A hand-moved slide holds one side of a plate magazine down on a stacker's frame, and lets it go when pushed 10 mm forward. It runs flat on the frame's outer face, and positions are from its shoulder screw (forward negative, then up): the screw's shoulder is 5 mm thick and 10 mm long, with washers of 1 and 0.6 mm under its head for drag; a 3 mm dowel stands 2 mm out at −55/−4.5; the magazine's stud, with a 9 mm head and standing out 7 mm, comes down from above and rests at −5/21.5; a neighbouring slide 3.4 mm thick ends at −75, moves 10 mm forward on its own and must not be blocked; and a guard's top lies at −10.7. If a plate jams, the lift pushes up with 147 N, half of it on this side; 300 a year, wiped with alcohol.

The stud must enter from above and then be covered, so the back has an L-shaped pocket: down, then 10 mm sideways. It is 9.6 mm wide for the 9 mm head and 7.4 mm deep, and leaves a 1 mm skin that hides the stud. I mill the slide from 6061, back first, and anodise it.

The screw's shoulder less its washers sets the thickness at 8.4 mm. Over the stud 2.7 mm of metal remains as the hook. With 74 N at 5 mm from its root, the stress is 370 N mm / 9 mm³ ≈ 41 MPa, far below yield.

A blind groove 3.2 mm wide runs over the dowel. It keeps the slide level, and its ends stop it after 10 mm; the screw's slot is longer, so the screw never takes the knock. The front end is cut away 3.7 mm deep behind and laps over the neighbouring slide, so that each moves without the other.

The model, in FreeCAD:

```python
"""Input lock."""

import math

import FreeCAD as App
import Part
from FreeCAD import Vector

DECK = 179.5
OUT_X, MAGAZINE_PITCH = 88, 127
IN_X = OUT_X + MAGAZINE_PITCH
STUD_X, STUD_Z = 12, 6.5
LOCK_X = (126, 232)
LOCK_Z = 164.5
LOCK_T = (3.4, 8.4)
LOCK_TRAVEL = 10
LOCK_GUIDE = ((-30, -4.5), (-55, -4.5))


def outline(points):
    """A polygon face; the third number rounds that corner."""
    corners = []
    for i, (x, y, radius) in enumerate(points):
        p = Vector(x, y, 0)
        before = Vector(*points[i - 1][:2], 0) - p
        after = Vector(*points[(i + 1) % len(points)][:2], 0) - p
        before.normalize()
        after.normalize()
        half = before.getAngle(after) / 2
        setback = radius / math.tan(half)
        middle = (before + after).normalize() * (radius / math.sin(half) - radius)
        corners.append((p + before * setback, p + middle, p + after * setback))
    edges = []
    for i, (start, middle, end) in enumerate(corners):
        edges.append(Part.LineSegment(corners[i - 1][2], start).toShape())
        edges.append(Part.Arc(start, middle, end).toShape())
    return Part.Face(Part.Wire(edges))


def slot(start, end, width, height):
    a, b = Vector(*start, 0), Vector(*end, 0)
    along = (b - a).normalize() * (width / 2)
    side = Vector(-along.y, along.x, 0)
    wire = Part.Wire([
        Part.LineSegment(a - side, b - side).toShape(),
        Part.Arc(b - side, b + along, b + side).toShape(),
        Part.LineSegment(b + side, a + side).toShape(),
        Part.Arc(a + side, a - along, a - side).toShape(),
    ])
    return Part.Face(wire).extrude(Vector(0, 0, height))


def block(x0, x1, y0, y1, z0, z1):
    return Part.makeBox(x1 - x0, y1 - y0, z1 - z0, Vector(x0, y0, z0))


def lock_grooves(k):
    """The slot for the shoulder screw and, in the back, the groove that guides and stops the lock."""
    x, y = LOCK_GUIDE[k]
    through = slot((-0.3, 0), (LOCK_TRAVEL + (0.3, 4)[k], 0), 5.3, max(LOCK_T))
    groove = slot((x + 0.1, y), (x + LOCK_TRAVEL - 0.1, y), 3.2, 2.3)
    return [through, groove]


def bayonet(k, width):
    """The way of the magazine's stud: down from above, then sideways under the hook."""
    x, y = (OUT_X, IN_X)[k] + STUD_X - LOCK_X[k], DECK + STUD_Z - LOCK_Z
    r = width / 2
    left, right = x - 0.3, x + LOCK_TRAVEL
    d = r * math.sqrt(0.5)
    turn = Part.Arc(Vector(right, y - r, 0), Vector(right + d, y - d, 0), Vector(right + r, y, 0))
    end = Part.Arc(Vector(left, y + r, 0), Vector(left - r, y, 0), Vector(left, y - r, 0))
    sides = Part.makePolygon([
        Vector(right + r, y, 0),
        Vector(right + r, y + 20, 0),
        Vector(right - r, y + 20, 0),
        Vector(right - r, y + r, 0),
        Vector(left, y + r, 0),
    ])
    bottom = Part.LineSegment(Vector(left, y - r, 0), Vector(right, y - r, 0))
    return Part.Face(Part.Wire([bottom.toShape(), turn.toShape()] + sides.Edges + [end.toShape()]))


part = outline(
    [(-77, -10, 1), (35, -10, 2), (35, 29, 8), (-34, 29, 5), (-37.5, 14.5, 4), (-77, 14.5, 1)]
).extrude(Vector(0, 0, LOCK_T[1]))
part = part.cut(block(-80, -64, -20, 40, 0, LOCK_T[0] + 0.3))  # laps over the output lock
part = part.cut(bayonet(1, 9.6).extrude(Vector(0, 0, 7.4)))
for groove in lock_grooves(1):
    part = part.cut(groove)

result = part.removeSplitter()
Part.show(result)
```
